Design the piece that ties a toothed belt to the carriage of a drinks robot. x runs forward from the machine's rear, y right from the axis of the glass that the carriage bears, z up from the table.

The belt is GT2: 2 mm pitch, 10 wide, with its back to the front and its teeth to the rear. Its pitch line runs along y at x = 48.4, its middle is at z = 97.5, and it is open, with both ends to be held here. The pull in one strand reaches 50 N. The returning strand runs at x = 35.6.

The carriage offers an aluminium plate, 5 thick, with its rear face at x = 70 and two holes for M3 at y = ±7.5, z = 97.5. Fixed shelves lie above z = 106 and below z = 89.

The piece also carries a Hall sensor, 4 x 3 x 1.5, facing up at x = 55, y = 0, within 2 mm of the upper shelf. Its lead, 1.5 thick, runs forward to the plate and down. Fitters must be able to change the belt. Forty a year.

Tooth gaps 1.3 mm wide, a sensor pocket and a lead's groove in one small block call for printing. At 40 a year a mould would never pay. I use sintered PA12, which is tough enough for the teeth, and print it with the slot upright.

The block is 26 x 25 x 13, from z = 91 to 104, so it clears both shelves by 2 mm and brings the sensor as near as asked. The slot is open at the top, and both belt ends are pressed in from there. Thirteen gaps at 2 mm pitch give each end about six teeth, but the outermost gap on each side breaks out of the block and holds nothing, so I count on five. At 50 N that is 10 N a tooth, or 1.4 MPa in shear on a land 0.7 wide and 10 high, and no screw has to squeeze the belt.

Two heat-set M3 inserts in the front face take screws through the carriage's plate, since threads cut in nylon would wear with each belt change. A groove 2.5 wide leads the sensor's wire forward and down between them.

The model, in CadQuery:

```python
"""Belt clamp. Both ends of the belt are pressed into the toothed slot; the carriage's Hall sensor lies in the pocket on top.
For a new belt, the clamp is unscrewed and the carriage pushed aside, as its plate stands in front. Then the clamp is drawn out to the front, and so is the holder of the pulley at the belt's far end, once unscrewed."""

import math
import cadquery as cq

SHEET = 8
PLAY = 0.2  # behind the belt's back, in the slot
CLEAR = {3: 3.4, 4: 4.5, 5: 5.5}
INSERT = (3, 4, 6)  # heat-set: thread, hole (the knurl is larger, and melts its way in), length
ROD_THREAD = 10
UPPER_Z = 106
LOWER_Z = 81
ROD_AT = (55, 59)
ROD_D = 12
SHELF_GAP = UPPER_Z - LOWER_Z - SHEET
BELT_X, BELT_Z, BELT_W, BELT_PITCH, PULLEY_TEETH = 42, UPPER_Z - SHELF_GAP / 2, 10, 2, 20
PULLEY_R = PULLEY_TEETH * BELT_PITCH / (2 * math.pi)
BELT_BACK, BELT_LAND, BELT_TOOTH = 0.38, 0.26, 0.7
MAGNET_X = 55
HALL = (4, 3, 1.5)
LONG_BUSH = dict(shaft=ROD_D, height=15, width=42, length=36, top=28, wing=24, sleeve=21, holes=(30.5, 26), thread=5, deep=12)  # SC12UU
CAR_REAR_X = ROD_AT[0] + LONG_BUSH["height"]
CLAMP_X, CLAMP_Z, CLAMP_W, CLAMP_SCREW_GAP, CLAMP_LEAD_X = 44, (BELT_Z - 6.5, BELT_Z + 6.5), 25, 15, 66


def block(xs, ys, zs):
    """A box from edge to edge."""
    size = xs[1] - xs[0], ys[1] - ys[0], zs[1] - zs[0]
    return cq.Workplane("XY").box(*size, centered=False).translate((xs[0], ys[0], zs[0]))


def about(middle, width):
    return middle - width / 2, middle + width / 2


def clamp_screws():
    return [(u, BELT_Z) for u in about(0, CLAMP_SCREW_GAP)]


run, (low, high) = BELT_X + PULLEY_R, CLAMP_Z
floor = BELT_Z - BELT_W / 2 - 0.1
tooth = BELT_LAND + BELT_TOOTH + 0.05

belt_slot = block((run - BELT_LAND - 0.02, run + BELT_BACK + PLAY), about(0, CLAMP_W), (floor, high))
belt_teeth = (
    cq.Workplane("XY", origin=(run - tooth / 2, 0, floor))
    .rarray(1, BELT_PITCH, 1, 13)
    .rect(tooth, 1.3)
    .extrude(high - floor)
)

clamp = (
    block((CLAMP_X, CAR_REAR_X), about(0, CLAMP_W), (low, high))
    .edges("|Z")
    .fillet(1)
    .cut(belt_slot.union(belt_teeth))
    .cut(block(about(MAGNET_X, HALL[1] + 0.1), about(0, HALL[0] + 0.1), (high - HALL[2], high)))
    .cut(block((MAGNET_X, CAR_REAR_X), about(0, 2.5), (high - HALL[2], high)))
    .cut(block((CLAMP_LEAD_X - 6, CAR_REAR_X), about(0, 2.5), (low, high)))  # its lead runs down here
    .copyWorkplane(cq.Workplane("YZ", origin=(CAR_REAR_X, 0, 0)))
    .pushPoints(clamp_screws())
    .cboreHole(CLEAR[3], INSERT[1], INSERT[2], ROD_THREAD)
)

result = clamp
```
